Round an incubator's chamber lies a closed jacket of hot air, up to 180 °C. Below the chamber's mouth, in front of the water basin, the jacket needs a front wall that keeps the heat from the case. 1,000 a year.

Heights are from the chamber's axis, depths from the case's front face, widths from the centreline.

- Side insulation: inner faces at ±244 mm.
- Floor insulation: top at height -374 mm.
- Chamber's flange: rear face at depth 20.9 mm, reaching down to height -340 mm. The part must close against it.
- Basin: front wall at depth 69.1 mm, underside of its rim at height -301.8 mm. Neither may be touched.
- Heat loss: at most 10 W with 155 K across the part.
- It carries nothing and stays dry.

Nothing presses on this piece, so it can be a plain block of ceramic fibre board, sawn to 488 x 69 x 38 mm. The board bears 180 °C and conducts only about 0.06 W/mK.

The length fills the space between the side boards, and the block stands on the floor board. Its upper 35 mm is glued to the rear of the chamber's flange; the silicone adhesive fills the 0.15 mm left between them and closes the jacket there. Above it, 3 mm stays free under the basin's rim.

Thickness is the real choice. At 38 mm the loss is 0.488 x 0.069 x 0.06 x 155 / 0.038 = 8 W, within the limit, and 10 mm of air remains in front of the basin. A 50 mm board would save about 2 W but run into the basin's front wall.

The model, in OpenSCAD:

```openscad
// Front insulation. Heights are from its underside, which lies 374 mm below the chamber's axis.

$fn = 96;

THIN = 0.91;
PILLAR_L = 20;
BASIN_D = 69;
WOOL_THIN = 38;
JACKET_X = 244;
FLANGE_Y = THIN + PILLAR_L;
WOOL_Y = FLANGE_Y + 0.15;

translate([-JACKET_X, WOOL_Y, 0])
    cube([2 * JACKET_X, WOOL_THIN, BASIN_D]);
```
